- Front skin for a small air-pulse controller with a display, six keys and two knobs.
- Datum: the fold at the foot of the flat steel front, and its middle. The flat is 76 mm wide between side folds and ends 174.4 mm up. Slits beside the folded foot narrow it to 73 mm over its lowest 2.5 mm. The folds' curves take about 0.8 mm of it at each side.
- Display bezel 64.6 x 52.6 mm, centred 1 mm left of the middle and 125 mm up, standing 0.8 mm out from the steel.
- Keys 18 x 13 mm in windows 0.25 mm larger all round: x = -25, -1 and 23, at 55 and 72 mm up. They stand 1.3 mm out and travel 0.45 mm.
- Threaded valve necks: 16 mm at x = 22, 23.5 mm up; 10 mm at x = -24, 24.5 mm up. Their panel nuts tighten against the front, over this part.
- Six fastener ends, 4.2 mm across, should disappear: x = -30 and 30, at 42.5, 89 and 158 mm.
- Wiped with alcohol. Yearly need: 500.

The steel front has fastener ends and cut edges that should not show, and it gets wiped. A single sheet of polyester film covers it, die cut so that all nine openings keep their places.

At 0.5 mm the film lies below the bezel, which stands 0.3 mm above it, and a fully pressed key still ends 0.35 mm proud.

It measures 74 x 173 mm. That stays 1 mm inside each side fold and 1 mm above the lower one, so the film keeps clear of the folds' curves, where it would peel. Its two lower corners have a radius of 4 mm, which clears the slits in the steel by 0.3 mm. With the upper corners' 1 mm they would overhang the slits by up to 0.5 mm and could lift there when wiped. At the top it stops 0.4 mm below the edge.

The bezel window is 65 x 53 mm, and the key windows are 18.5 x 13.5 mm like those in the steel. The narrowest strip, 2.75 mm, is beside the left-hand keys.

The neck holes are 16.4 and 10.4 mm, so the necks do not drag the film as the valves go in. The nuts then press on it and hold it down where hands turn the knobs.

The model, in build123d:

```python
"""Controller overlay, seen from the front: x runs from the middle, y runs up with the steel's lower fold at y = 184, and the film's back lies at z = 0."""

import math
from dataclasses import dataclass
from functools import cache
from build123d import *

X, Y, Z = Vector(1, 0, 0), Vector(0, 1, 0), Vector(0, 0, 1)
CUT = Mode.SUBTRACT
OVERLAY = 0.5
KEY_GAP = 0.25
CASE_TOP = 360
FACE_HALF = 38
FACE_KNEE = 184
CASE_KEY, CASE_KEYS = (18, 13), [(x - 1, z) for x in (-24, 0, 24) for z in (239, 256)]
CASE_BEZEL = (-1, 309, 65, 53)
KNOBS = {"pressure": (22, 207.5, 35), "vacuum": (-24, 208.5, 16)}  # x, y, the knob's diameter
WORLD = Location()
PITCH = {2.5: 0.45, 3: 0.5, 4: 0.7, 5: 0.8, 6: 1, 8: 1.25, 10: 1.5}


@dataclass
class Bore:
    """A hole whose mouth at looks along out. A thread stands at its major diameter; step is a counterbore (across, deep), cone a countersink; a fit is H7, with a lead-in."""
    at: Vector
    out: Vector
    d: float
    depth: float
    through: bool = False
    thread: bool = False
    fit: bool = False
    step: tuple = ()
    cone: float = 0

    @property
    def core(self):
        """The drill that goes ahead of a tap or reamer."""
        return round(self.d - PITCH[self.d] + 0.001, 1 if self.d > 3 else 2) if self.thread else self.d - (0.1 if self.d < 5 else 0.2) * self.fit

    @property
    def lead(self):
        return 0 if not self.fit else 0.3 if self.d < 8 else 0.5

    @property
    def drilled_depth(self):
        return self.depth + (0 if self.through else 2 * PITCH[self.d] if self.thread else 1 if self.fit else 0)

    def solid(self):
        r, top = self.d / 2, [(self.d / 2, 0)]
        if self.step:
            top = [(self.step[0] / 2, 0), (self.step[0] / 2, -self.step[1]), (r, -self.step[1])]
        elif self.cone:
            top = [(self.cone / 2, 0), (r, r - self.cone / 2)]
        if self.fit:
            top[:1] = [(top[0][0] + self.lead, 0), (top[0][0], -self.lead)]
        low = [(r, -self.depth), (0, -self.depth)]
        if self.drilled_depth > self.depth:
            low = [(r, -self.depth), (self.core / 2, -self.depth), (self.core / 2, -self.drilled_depth), (0, -self.drilled_depth - 0.3 * self.core)]
        face = Face(Wire.make_polygon([(a, 0, b) for a, b in [(0, 0), *top, *low]]))
        return Solid.revolve(face, 360, Axis.Z).moved(Location(Plane(self.at, z_dir=self.out)))


def drilled(builder, *sets):
    """Cuts those of the holes that meet the piece; the piece keeps its undrilled body and the list for the shop."""
    body, box = builder.part, builder.part.bounding_box()
    inside = lambda p: all(lo - 0.01 <= v <= hi + 0.01 for lo, v, hi in zip(box.min, p, box.max))
    holes = [h for s in sets for h in s if inside(h.at - h.out * (h.depth / 2))]
    if holes:
        add([h.solid() for h in holes], mode=CUT)
    part = builder.part
    part.body, part.holes = body.moved(WORLD), holes
    return part


def outline(points, plane=Plane.XY, holes=()):
    """A face through points (u, v) or (u, v, corner radius); holes are (u, v, diameter)."""
    at, corners = [Vector(p[0], p[1]) for p in points], []
    for k, p in enumerate(points):
        back, ahead = (at[k - 1] - at[k]).normalized(), (at[(k + 1) % len(at)] - at[k]).normalized()
        if len(p) > 2:
            half = math.radians(back.get_angle(ahead)) / 2
            reach = p[2] / math.tan(half)
            corners.append((at[k] + back * reach, at[k] + (back + ahead).normalized() * (p[2] / math.sin(half) - p[2]), at[k] + ahead * reach))
        else:
            corners.append((at[k],))
    edges = []
    for k, corner in enumerate(corners):
        if (corner[0] - corners[k - 1][-1]).length > 1e-6:
            edges.append(Edge.make_line(corners[k - 1][-1], corner[0]))
        if len(corner) > 1:
            edges.append(Edge.make_three_point_arc(*corner))
    inner = [Wire.make_circle(d / 2, Plane((u, v, 0))) for u, v, d in holes]
    return Face(Wire(edges), inner).moved(Location(plane))


def across(axis, at):
    """The sketch plane square to an axis: X has (y, z), Y has (x, z), Z has (x, y)."""
    return Plane.YZ.offset(at) if axis == X else Plane.XZ.offset(-at) if axis == Y else Plane.XY.offset(at)


def rectangle(u, v, r=0):
    return [(a, b, r)[:3 if r else 2] for a, b in ((u[0], v[0]), (u[1], v[0]), (u[1], v[1]), (u[0], v[1]))]


def centred(u, v, w, h, r=0):
    return rectangle((u - w / 2, u + w / 2), (v - h / 2, v + h / 2), r)


def either(half):
    return -half, half


def prism(axis, points, span, mode=Mode.ADD, holes=()):
    extrude(outline(points, across(axis, span[0]), holes), span[1] - span[0], dir=axis, mode=mode)


def windows(place, shapes, span, mode=CUT):
    """Outlines on a panel, from span[0] to span[1] along its normal."""
    plane = Plane(place).offset(span[0])
    extrude([outline(points, plane) for points in shapes], span[1] - span[0], dir=plane.z_dir, mode=mode)


def key_outlines(keys, w, h, gap=0):
    return [centred(x, y, w + 2 * gap, h + 2 * gap, 1.2 + gap) for x, y in keys]


NECKS = {"pressure": 16, "vacuum": 10}


@cache
def make_controller_overlay():
    with BuildPart() as overlay:
        film = rectangle(either(FACE_HALF - 1), (FACE_KNEE + 1, CASE_TOP - 2), 1)
        film[:2] = [(x, y, 4) for x, y, _ in film[:2]]  # the lower corners clear the slits beside the steel's folded foot
        prism(Z, film, (0, OVERLAY))
        windows(WORLD, [centred(*CASE_BEZEL, 0.5), *key_outlines(CASE_KEYS, *CASE_KEY, KEY_GAP)], (0, OVERLAY))
        return drilled(overlay, [Bore(Vector(x, z, OVERLAY), Z, NECKS[k] + 0.4, OVERLAY, True) for k, (x, z, _) in KNOBS.items()])


result = make_controller_overlay()
```
